Each of an instrument's six lead screw axes needs a block at the end away from the motor, which ends the carriage's travel and steadies the free end of the screw; that is 240 a year. Measured from the bed's end and its top face, the bed has M3 threads 5 mm in, 10 mm each side of centre. The 8 mm steel screw turns at up to 600 rpm, 11 mm above the face, and ends 2 mm short of the bed's end. The travel allows the block 10 mm of the bed's length.

On the shortest axis the rails reach beside the block, 16.5 mm each side of centre. Arms on the carriage pass over it, 21 mm above the bed. After a control fault the carriage may press on it with up to 630 N, centred about 10 mm above the bed. Rooms are at 15 to 30 °C, and nobody oils the block.

The screw turns inside this block without oil, so it is acetal, which slides on steel without wearing the thread. An 8.3 mm hole leaves 0.15 mm all round: enough to forgive a small error in height, and little enough to stop the free end from whipping.

The block is 30 mm wide, which leaves 1.5 mm to each rail, and 18 mm high, so arms pass 3 mm above it. Two M3 screws go down through it, with their heads sunk 0.5 mm below the top.

A jammed carriage tips the block about its rear edge, 5 mm from the screws. They then hold 630 x 10 / 5 = 1260 N, or 630 N each. Under a 5.5 mm head round a 3.4 mm hole, that is 630 / 14.7 = 43 N/mm², against a yield of about 65 for acetal. It holds, but without much in hand.

At 240 a year a mould wouldn't pay for so plain a block, so it is milled.

The model, in CadQuery:

```python
"""End stop."""

import cadquery as cq

METRIC = {2: (0.4, 2.4, 4.5), 2.5: (0.45, 2.9, 5), 3: (0.5, 3.4, 6), 4: (0.7, 4.5, 8), 5: (0.8, 5.5, 10), 6: (1, 6.6, 11)}  # pitch, clearance, counterbore

STOP_T = 10
SCREW_Z = 11
STOP_HOLES = [(-STOP_T / 2, -10), (-STOP_T / 2, 10)]

pitch, clearance, counterbore = METRIC[3]

result = (
    cq.Workplane("XY", origin=(-STOP_T, 0, 0))
    .box(STOP_T, 30, 18, centered=(False, True, False))
    .faces(">Z")
    .workplane(origin=(0, 0, 18))
    .pushPoints(STOP_HOLES)
    .cboreHole(clearance, counterbore, 3.5)
    .faces("<X")
    .workplane(origin=(0, 0, SCREW_Z))
    .hole(8.3)
)
```
